A mobile robot's 10.5 kg battery, 170 mm wide (x) and 260 mm long (y), needs a flat support above the three wheel drives, its middle at y = −20 from the robot's vertical axis. The support rests on three blocks with M6 threads 200 mm out and 36 mm to each side of the directions −90°, 30° and 150°, must stay within 235 mm of the axis, and must let column feet, 86 mm wide and 138 to 200 mm out, be lowered past it at −30°, 90° and 210°. Fixed from above with M4 screws are a strap (x ±104, y −8 and 28), two end stops (x ±24, y −163.5 and 123.5), a fuse holder (158 mm out at 30°, ±37 aside) and a relay (165 mm out at 150°, ±55 aside), while motors 15 mm below keep tools out; 20 are needed a year.

Everything here lies in one plane, so a flat laser-cut plate does the job without a bend. I choose 4 mm mild steel for its threads: nuts cannot be held above the motors, and 4 mm gives an M4 screw more than five turns. All the M4 holes are therefore tapped through the plate.

Strength follows easily. The pack's 103 N over the 300 mm between front and rear supports gives at most 7.7 N m. The front lobe is 183 mm wide at its root, so the stress is about 16 MPa.

The outline is a disc of 226 mm radius with three notches, each 92 mm wide and starting 132 mm out. They leave 3 mm at each side of a column foot and 6 mm at its inner end. Their corners have 6 mm radii. Six 6.6 mm holes take the M6 screws into the blocks.

The part in OpenSCAD (millimetres):

```openscad
// Battery tray.

$fn = 96;

WHEEL_ANGLES = [-90, 30, 150];
CORNER_ANGLES = [-30, 90, 210];
BLOCK_SIDE = 36;
TRAY_BOLT_X = 200;
FOOT_Y = 29;
TRAY_T = 4;
TRAY_R = 226;
PACK = [170, 260, 150];
PACK_Y = -20;
STRAP_X = 104;
STRAP_YS = [-8, 28];
STOP_SCREW = [13, 24];
// bay, radius, width
MAIN_FUSE = [1, 158, 62];
SAFETY_RELAY = [2, 165, 98];
TRAY_UNITS = [MAIN_FUSE, SAFETY_RELAY];
SCREW_D = 4;
BOLT_CLEAR = 6.6;

module around(angles) {
    for (a = angles) rotate(a) children();
}

module rounded_rectangle(length, width, r) {
    offset(r) square([length - 2 * r, width - 2 * r], center = true);
}

module strap_screws() {
    for (side = [-1, 1], y = STRAP_YS)
        translate([side * STRAP_X, y]) children();
}

// At the pack's two ends, x away from it.
module stop_places() {
    translate([0, PACK_Y])
        around([-90, 90])
            translate([PACK[1] / 2 + 0.5, 0]) children();
}

module stop_screws() {
    for (side = [-1, 1])
        translate([STOP_SCREW[0], side * STOP_SCREW[1]]) children();
}

module tray_bolts() {
    around(WHEEL_ANGLES)
        for (side = [-1, 1])
            translate([TRAY_BOLT_X, side * BLOCK_SIDE]) children();
}

module bay(unit) {
    rotate(WHEEL_ANGLES[unit[0]]) translate([unit[1], 0]) children();
}

module ears(unit) {
    for (side = [-1, 1])
        translate([0, side * (unit[2] / 2 + 6)]) children();
}

module tray() {
    linear_extrude(TRAY_T)
        difference() {
            circle(TRAY_R, $fn = 360);
            // the column's feet pass through here
            around(CORNER_ANGLES)
                translate([232, 0]) rounded_rectangle(200, 2 * FOOT_Y + 34, 6);
            tray_bolts() circle(d = BOLT_CLEAR);
            strap_screws() circle(d = SCREW_D);
            stop_places() stop_screws() circle(d = SCREW_D);
            for (unit = TRAY_UNITS)
                bay(unit) ears(unit) circle(d = SCREW_D);
        }
}

tray();
```
